Four leads, each 1.4 mm across, leave a small servo through its end wall. They lie in a diamond: two side by side with centres 2.44 mm apart, and two above each other with centres 1.4 mm apart. Your part guides them, keeps dust out, and keeps tugs of up to 20 N and constant bending away from the solder joints.

The wall is 1.8 mm thick. Its opening is 5.25 mm wide and 4.15 mm high, centred on the leads, and is split: the lower part belongs to a cover that closes last, so the piece can be laid in from below. Inside there are 3.9 mm to the circuit board's edge and 4.0 mm from the leads' centre down to the floor. Outside, stay within 7 mm of the wall. Grease and fuel vapour are about. 3,000 pieces a year.

Rubber can grip wall and leads at once, and NBR stands grease. It is pressed in a small two-plate mould that parts along the middle, with a core pin for the leads.

The neck is 5.5 × 4.4 mm, 0.25 mm over the opening each way, so the closing cover squeezes it tight. It is 2.0 mm long for the 1.8 mm wall. A flange on each side stops it being pulled through: 6.8 × 5.6 mm and 1 mm thick inside, 7.4 × 5.8 mm and 1.4 mm thick outside.

The leads' diamond measures 3.84 × 2.8 mm. I make the passage a slot of 3.7 × 2.65 mm, a little tight, so that friction takes the first of a tug; whether it holds 20 N must be tried. The slot alone doesn't keep dust out: round leads don't fill a slot, and four gaps, each over 0.5 mm across, run along it beside them. The squeeze at the neck can't be relied on to shut these, so I fill the inner 3 mm of the passage, round and between the leads, with polysulphide sealant, which stays flexible and stands grease and fuel. The leads are threaded to 3 mm short of their place, parted and coated at the inner face, then drawn home, which carries the sealant in. The mouth is filled flush, and the sealant sets before the piece is laid in.

Beyond the outer flange a nose runs on for 3.7 mm and makes the leads bend gradually. It ends 5.3 mm from the wall, with rounded edges.

The model, in CadQuery:

```python
"""Grommet. Along z from its inner face: inner flange, neck, outer flange and nose."""

import cadquery as cq

BAY_END = 18.2
NOSE_END, NOSE, NOSE_CORNER, GROMMET_EDGE = 25.3, (5.5, 4.4), 1.5, 0.4
FLANGE_START, FLANGE_THICK, FLANGE, FLANGE_CORNER = 20.2, 1.4, (7.4, 5.8), 1.4
INNER_FLANGE_THICK, INNER_FLANGE, NECK_CORNER, LEAD_WAY = 1, (6.8, 5.6), 0.5, (3.7, 2.65)  # the way is tight on the leads; sealant fills its inner 3 mm

inner = BAY_END - INNER_FLANGE_THICK


def block(start, end, size, corner):
    return (
        cq.Workplane("XY", origin=(0, 0, start - inner))
        .box(*size, end - start, centered=(True, True, False))
        .edges("|Z")
        .fillet(corner)
    )


inner_flange = block(inner, BAY_END, INNER_FLANGE, FLANGE_CORNER)
neck = block(BAY_END, FLANGE_START, NOSE, NECK_CORNER)
flange = block(FLANGE_START, FLANGE_START + FLANGE_THICK, FLANGE, FLANGE_CORNER).faces(">Z").edges().fillet(GROMMET_EDGE)
nose = block(FLANGE_START + FLANGE_THICK, NOSE_END, NOSE, NOSE_CORNER).faces(">Z").edges().fillet(GROMMET_EDGE)
lead_way = cq.Workplane("XY").slot2D(*LEAD_WAY).extrude(NOSE_END - inner)

grommet = inner_flange.union(neck).union(flange).union(nose).cut(lead_way)

result = grommet
```
